An optical encoder at the rear of a motor needs a carrier for its fork-shaped reader, its line driver and a six-pole socket. Look at it from the parts' side, with x toward the reader and y toward the socket, measured from the shaft axis.

The motor offers a round pilot, 7.97 mm in diameter and standing 1.3 mm above the seat. Two posts with M2 threads stand at (6.93, 6.93) and (−6.93, −6.93). A 14 mm code disc is already on the shaft when this piece is fitted, and the reader's jaws must end up on both sides of it.

The reader has four pins at x = 10, 2 mm apart, and two 0.97 mm pegs at (6, −3) and (8, 3). A cover goes on after this piece and leaves it a room 24.9 mm round, with an opening 10.4 mm wide toward +y. There the cable box begins at y = 14.1. 4,000 a year.

The fork can't go over the disc along the shaft, so the board has to come in from the side. This sets its shape. An 8.1 mm slot runs from the −x edge to the centre and ends in a half circle. The board slides in until that end seats on the 7.97 mm pilot, which centres the reader on the shaft. Two M2 screws through 2.3 mm holes then hold it there and set its angle within their play.

Routing is good to about ±0.1 mm, so an 8 mm slot could come out at 7.9 mm, 0.07 mm too narrow for the pilot. At 8.1 mm it comes out between 8.0 and 8.2 mm and always goes on, and the reader sits at most 0.12 mm off centre.

It is a 1 mm FR4 board, etched and routed, 24.4 mm in diameter. That leaves 0.25 mm all round in the room, more than the 0.12 mm that it can sit off centre, and 0.3 mm of the pilot still stands above it. The reader's pegs fit two 1 mm holes, so its position doesn't depend on the soldering. Its pins get 0.8 mm holes.

A tongue 9.9 mm wide carries the socket out through the opening and stops at y = 13.9, short of the cable box. Slot mouth and tongue roots are rounded to 0.5 mm for the router.

The model, in CadQuery:

```python
"""Encoder board. It is fitted parts down, turned over about x."""

from math import cos, radians, sin
import cadquery as cq

ROUTER_R = 0.5
POST_CIRCLE = 19.6
POST_ANGLE = 135
BOARD_SLOT_W = 8.1  # goes on the 7.97 mm pilot even when routed 0.1 mm narrow
BOARD_D, BOARD_T, BOARD_HOLE = 24.4, 1, 2.3
BOARD_TONGUE_W, BOARD_TONGUE_Y = 9.9, 13.9
READER_PIN_X, READER_PITCH, READER_HOLE = 10, 2, 0.8
READER_PEGS = ((6, 3), (8, -3))
PEG_HOLE = 1


def polar(radius, angle):
    return radius * cos(radians(angle)), radius * sin(radians(angle))


POSTS = [polar(POST_CIRCLE / 2, POST_ANGLE + turn) for turn in (0, 180)]


def encoder_board_outline():
    """The board slides in, with its reader astride the disc, until the end of its slot seats on the rear cap's pilot."""
    return (
        cq.Workplane("XY")
        .circle(BOARD_D / 2)
        .extrude(BOARD_T)
        .moveTo(0, BOARD_TONGUE_Y / 2)
        .rect(BOARD_TONGUE_W, BOARD_TONGUE_Y)
        .extrude(BOARD_T)
        .moveTo(-BOARD_D / 2, 0)
        .slot2D(BOARD_D + BOARD_SLOT_W, BOARD_SLOT_W)
        .cutThruAll()
        # the slot's mouth, and the tongue's corners and roots
        .edges("|Z")
        .filter(lambda e: e.Center().x < -BOARD_D / 4 or e.Center().y > BOARD_SLOT_W)
        .fillet(ROUTER_R)
    )


board = (
    encoder_board_outline()
    .pushPoints([(x, -y) for x, y in POSTS])
    .circle(BOARD_HOLE / 2)
    .cutThruAll()
    .pushPoints([(READER_PIN_X, (i - 1.5) * READER_PITCH) for i in range(4)])
    .circle(READER_HOLE / 2)
    .cutThruAll()
    .pushPoints([(x, -y) for x, y in READER_PEGS])
    .circle(PEG_HOLE / 2)
    .cutThruAll()
)

result = board
```
